A pool robot gathers leaves in a basket that the owner lifts out. This part shuts the basket's open top, so that nothing falls out on the way to the bin. Heights are from the basket's top edge.

- Basket: 136 x 210 mm outside, corners of 12 mm, wall 2.4 mm. A flange reaches 10 mm further out, level with the edge.
- In the middle of each 210 mm wall is a window, 32 mm wide, from -6.5 to -10 mm.
- A swinging handle lies flat at +2.5 mm. Its grip runs parallel to the 210 mm walls, 42 to 54 mm from the middle, and fingers must get under it.
- Two ribs of the robot's lid come down to +3 mm, 59 mm either side of the middle as measured along the 210 mm walls.
- Over the flange, at the middle of each 210 mm wall, the shut lid leaves a space 30 mm wide, up to +10 mm and 18 mm out from the wall.
- Contents: up to 1 kg of wet leaves.
- Opened by thumb, with wet hands and no tools.
- 50,000 a year.

The lid's ribs and the handle leave 2.5 mm above the edge, so the closure is a flat plate of that thickness. A rim inside the basket, 10 mm deep and 0.3 mm clear of the wall, centres it.

Fingers need depth under the grip. A well of 34 x 80 mm lies below it and reaches 16 mm under the basket's edge. A second well mirrors it, so the closure fits either way round. Both stay clear of the lid's ribs.

On each of the two long sides a barb, 28 mm wide, clicks into the window. Above it a tab of the same width stands out over the basket's flange, with about 4 mm below it for a thumb. Lifting the tab rolls the barb out, at an estimated 11 N; whether the barbs hold 1 kg upside down is to be tested.

PP bends there again and again without cracking, and wet dirt hardly sticks to it. The part is injection moulded and parted under the plate's edge, with two slides for the barbs and the tabs' undersides.

The model, in CadQuery:

```python
"""Basket closure, as it lies on the basket: the basket's top edge is at z = 177, its middle at x = 62, y = 0, and its 210 mm walls run along y."""

import math
import cadquery as cq

SIDES = (-1, 1)  # toward -x, toward +x
basket_x = (-6, 130)
basket_y = 105
basket_top = 177
basket_wall = 2.4
basket_draft = 1.5
closure_t = 2.5
well_x = 39
well_size = (34, 80, 16)


def slope(degrees):
    return math.tan(math.radians(degrees))


def across(points, half):
    """A side view (x, z) drawn through the width."""
    return cq.Workplane("XZ").polyline(points).close().extrude(half, both=True)


def block(xs, ys, z0, z1, r, draft=1.0, grow=0.0):
    """A drafted block with round corners: xs by ys, and grow more all round, at z0; narrower by the draft at z1."""
    ends = []
    for z, more in ((z0, grow), (z1, grow - abs(z1 - z0) * slope(draft))):
        size = xs[1] - xs[0] + 2 * more, ys[1] - ys[0] + 2 * more
        end = cq.Sketch().rect(*size).vertices().fillet(r + more).reset()
        ends.append(end.moved(cq.Location((sum(xs) / 2, sum(ys) / 2, z))))
    return cq.Workplane("XY").placeSketch(*ends).loft(ruled=True)


def about(centre, size):
    return centre - size / 2, centre + size / 2


basket_ys = (-basket_y, basket_y)
basket_mid = sum(basket_x) / 2
tab_w, tab_side = 28, [(-3.4, 2), (-0.5, 0.5), (4.5, 4.1), (13, 4.5), (13, 6.5), (3.3, 6.5)]


def closure_wells(t):
    wells = cq.Workplane("XY")
    for s in SIDES:
        wells = wells.add(block(about(basket_mid + s * well_x, well_size[0]), about(0, well_size[1]), basket_top + closure_t, basket_top - well_size[2] - t, r=8, draft=3, grow=t))
    return wells.combine()


lip = -basket_wall - 0.3
closure = (
    block(basket_x, basket_ys, basket_top + 1, basket_top - 10, r=12, draft=basket_draft, grow=lip)
    .cut(block(basket_x, basket_ys, basket_top + 1, basket_top - 10, r=12, draft=-1, grow=lip - 2))
    .union(block(basket_x, basket_ys, basket_top, basket_top + closure_t, r=12))
    .union(closure_wells(2))
    .cut(closure_wells(0))  # finger wells: the handle's grip lies over one of them
)
for x, s in zip(basket_x, SIDES):
    face = x + s * (lip - 0.3)
    closure = closure.union(across([(face - s * 0.5, 171.35), (face + s * 1.2, 169.65), (face + s * 1.2, 169.3), (face - s * 0.5, 167.2)], tab_w / 2))
    closure = closure.union(across([(x + s * out, basket_top + z) for out, z in tab_side], tab_w / 2))  # the thumb's tab peels the barb under it out at 11 N

result = closure
```
